A gearbox's horizontal input shaft leaves through a cover that also carries its front bearing. Heights run along the shaft from the point where the gearbox's two axes cross.

Requirements:
- Close a 168 mm register bore. The joint, with its gasket squeezed, is at 81.42 mm and 212 mm across; eight M10 screws lie on a 188 mm circle, the first at 22.5°.
- Hold a taper bearing cup of 79.97 × 15.1 mm, backed at 102.8 mm, in line with the register.
- Hold a 45 × 62 × 8 mm shaft seal. The shaft's ground land runs from 104.8 to 127 mm.
- Take a driveline guard on three M10 screws, 66 mm from the axis at 0°, 90° and 180°.
- Stay below 135 mm, where the driveline's yoke works. Inside, clear the turning gear: its web ends at 72 mm and its hub, 68 mm across, at 82 mm.
- Carry about 14 kN radially and 6 kN of outward gear thrust, in oil inside and weather outside.
- 4,000 a year.

The bearing must run true to the housing, so spigot and cup seat are turned in one chucking. The seal bore opens on the outer side and is turned in a second, with the cap located on its spigot. The body is sand-cast iron: it is stiff, and the loads are modest. The 6 kN thrust adds only 0.75 kN to each of the eight screws.

The spigot has 0.1 mm of play in the register. A 98 mm boss, widening with its draft, leaves about 10 mm of iron round the cup, and a cored hollow between boss and spigot saves metal. The cup backs onto a shoulder, and a second shoulder, 56 mm in bore, stops the seal when it is driven in from outside.

The outside is a dome, 119 mm at its top. Three lugs rise to that height to give the guard's screws 12 mm of thread. Scallops cut into the dome make room for the screw heads, and each screw gets a 20 mm machined seat. The crown is the heaviest place to feed, so the first casting should be sectioned there.

The part in FreeCAD (millimetres):

```python
"""Input cap."""

import FreeCAD as App
import Part
from FreeCAD import Vector
from math import radians, sin, tan

WALL = 8
RING_D = 212
RING_Z = 81
REGISTER_D = 168  # the gears go in through it
CUP_TIGHT = 0.07
SPIGOT_H = 5.5
SPIGOT_PLAY = 0.1
LEAD_IN = 1
SHIM_T = 1
GASKET_GAP = 0.42
CAP_Z = RING_Z + GASKET_GAP
RIM_Z, DOME_Z, DOME_D, CROWN_D = 92, 119, 198, 92
LUG_ANGLES, LUG_R, LUG_W, LUG_THREAD = (0, 90, 180), 66, 34, 10  # for the driveline guard
SCALLOP_D, SCALLOP_R, SEAT_D, SEAT_Z = 33, 98, 20, 91
CAP_BOSS_D, CAP_BOSS_Z, CAP_HOLLOW_Z = 98, CAP_Z - SPIGOT_H, 106
SEAL_STOP_D, SEAL_STOP_T = 56, 3  # the shoulder that the seal is driven against
CAP_SCREWS = 8
CAP_SCREW_ANGLES = [(2 * i + 1) * 180 / CAP_SCREWS for i in range(CAP_SCREWS)]
CAP_PCD = 188
CAP_HOLE_D = 11
LUG_DEPTH, DRILL_PAST, DRILL_POINT = 12, 3, tan(radians(31))
TAP_DRILL = {10: 8.5, 12: 10.2}
IN_CUP_D, IN_WIDTH, IN_CUP_W = 79.97, 19.8, 15.1  # LM603049/LM603014
IN_SEAL_D, IN_SEAL_W = 62, 8  # DIN 3760
GEAR_BACK_Z = 82
IN_SHOULDER_D = 72
FRONT_CONE_Z = GEAR_BACK_Z + SHIM_T
FRONT_CUP_Z = FRONT_CONE_Z + IN_WIDTH
IN_SEAL_Z = DOME_Z - IN_SEAL_W

ORIGIN, Z_AXIS = Vector(0, 0, 0), Vector(0, 0, 1)


def revolved(*corners):
    """Solid of revolution about Z, from corners (radius, height) or (radius, height, fillet)."""
    points = [Vector(corner[0], 0, corner[1]) for corner in corners]
    points.append(points[0])
    edges, last = [], points[0]
    for i, corner in enumerate(corners[1:] + corners[:1], 1):
        point = points[i]
        if len(corner) == 3:
            radius = corner[2]
            back = (points[i - 1] - point).normalize()
            ahead = (points[i + 1] - point).normalize()
            half = back.getAngle(ahead) / 2
            start = point + back * (radius / tan(half))
            middle = point + (back + ahead).normalize() * (radius / sin(half) - radius)
            end = point + ahead * (radius / tan(half))
            edges.append(Part.LineSegment(last, start).toShape())
            edges.append(Part.Arc(start, middle, end).toShape())
            last = end
        else:
            edges.append(Part.LineSegment(last, point).toShape())
            last = point
    return Part.Face(Part.Wire(edges)).revolve(ORIGIN, Z_AXIS, 360)


def polar_array(shape, radius, angles):
    """Copies of a shape, set out at a radius and turned about Z."""
    return [shape.translated(Vector(radius, 0, 0)).rotated(ORIGIN, Z_AXIS, angle) for angle in angles]


def tapped_hole(d, depth):
    """A blind thread below z = 0, with the tap drill running on past it."""
    r, floor = TAP_DRILL[d] / 2, -depth - DRILL_PAST
    return revolved((0, 0), (d / 2, 0), (d / 2, -depth), (r, -depth), (r, floor), (0, floor - r * DRILL_POINT))


def guard_lug(height):
    """A round-ended lug along X, standing on the rim's level with 3 degrees of draft."""
    r, top_r, top_z = LUG_W / 2, LUG_W / 2 - height * tan(radians(3)), RIM_Z + height
    inner, outer = LUG_R / 2, LUG_R
    section = Part.makePolygon([
        Vector(inner, -r, RIM_Z), Vector(inner, r, RIM_Z),
        Vector(inner, top_r, top_z), Vector(inner, -top_r, top_z), Vector(inner, -r, RIM_Z),
    ])
    web = Part.Face(section).extrude(Vector(outer - inner, 0, 0))
    half_cone = Part.makeCone(r, top_r, height, Vector(0, 0, RIM_Z), Z_AXIS, 180)
    inner_end = half_cone.rotated(ORIGIN, Z_AXIS, 90).translated(Vector(inner, 0, 0))
    outer_end = half_cone.rotated(ORIGIN, Z_AXIS, -90).translated(Vector(outer, 0, 0))
    return web.fuse([inner_end, outer_end]).removeSplitter().Solids[0]


def input_cap_body():
    """The dome with its rim, guard lugs and screw recesses."""
    apex_z = RIM_Z + (DOME_Z - RIM_Z) * DOME_D / (DOME_D - CROWN_D)
    scallop = revolved((0, RIM_Z), (SCALLOP_D / 2, RIM_Z, 2), (SCALLOP_D / 2 + 3, DOME_Z), (0, DOME_Z))
    scallops = polar_array(scallop, SCALLOP_R, CAP_SCREW_ANGLES)
    dome = revolved(
        (0, apex_z), (DOME_D / 2, RIM_Z), (RING_D / 2 - 0.3, RIM_Z, 1), (RING_D / 2, CAP_Z), (0, CAP_Z)
    ).rotated(ORIGIN, Z_AXIS, -90)  # keeps the seam clear of the lugs
    lugs = polar_array(guard_lug(apex_z - CAP_Z), 0, LUG_ANGLES)
    body = dome.fuse(lugs).removeSplitter().Solids[0]
    lug_roots = [
        edge for edge in body.Edges if edge.BoundBox.ZMin > RIM_Z + 1 and edge.BoundBox.ZMax < apex_z
    ]
    above_crown = Part.makeBox(2 * RING_D, 2 * RING_D, apex_z, Vector(-RING_D, -RING_D, DOME_Z))
    return body.makeFillet(5, lug_roots).cut(above_crown).cut(scallops)


def input_cap_hollow():  # the cored hollow between spigot and bearing boss
    r, low = REGISTER_D / 2 - WALL, CAP_BOSS_Z - WALL
    return revolved((r, low), (r - 2, RIM_Z + 1, 5), (CAP_BOSS_D / 2 + 1.5, CAP_HOLLOW_Z, 5), (CAP_BOSS_D / 2, low))


def input_cap_outline():  # corners of the spigot, and of the bearing seat up to the seal's shoulder
    spigot_r, seat_r, stop_r = (REGISTER_D - SPIGOT_PLAY) / 2, (IN_CUP_D - CUP_TIGHT) / 2, SEAL_STOP_D / 2
    spigot = [(spigot_r - LEAD_IN, CAP_BOSS_Z), (spigot_r, CAP_BOSS_Z + LEAD_IN), (spigot_r, CAP_Z)]
    bore = [(seat_r + LEAD_IN, CAP_BOSS_Z), (seat_r, FRONT_CUP_Z - IN_CUP_W - LEAD_IN), (seat_r, FRONT_CUP_Z),
            (IN_SHOULDER_D / 2, FRONT_CUP_Z), (IN_SHOULDER_D / 2, FRONT_CUP_Z + 3), (stop_r, IN_SEAL_Z - SEAL_STOP_T),
            (stop_r, IN_SEAL_Z)]
    return spigot, bore


spigot, bore = input_cap_outline()
seal_r = IN_SEAL_D / 2
lug_hole = tapped_hole(LUG_THREAD, LUG_DEPTH).translated(Vector(0, 0, DOME_Z))
lug_holes = polar_array(lug_hole, LUG_R, LUG_ANGLES)
screw_hole = revolved((0, CAP_BOSS_Z), (CAP_HOLE_D / 2, CAP_BOSS_Z), (CAP_HOLE_D / 2, SEAT_Z), (SEAT_D / 2, SEAT_Z),
                      (SEAT_D / 2, RIM_Z), (0, RIM_Z))
screw_holes = polar_array(screw_hole, CAP_PCD / 2, CAP_SCREW_ANGLES)

cap = input_cap_body()
cap = cap.fuse(revolved((0, CAP_BOSS_Z), *spigot, (0, CAP_Z))).removeSplitter()
cap = cap.cut(input_cap_hollow())
cap = cap.cut(revolved((0, CAP_BOSS_Z), *bore, (seal_r, IN_SEAL_Z), (seal_r, DOME_Z - 0.5), (seal_r + 0.5, DOME_Z),
                       (0, DOME_Z)))
cap = cap.cut(screw_holes)
cap = cap.cut(lug_holes)

result = cap.removeSplitter()
Part.show(result)
```
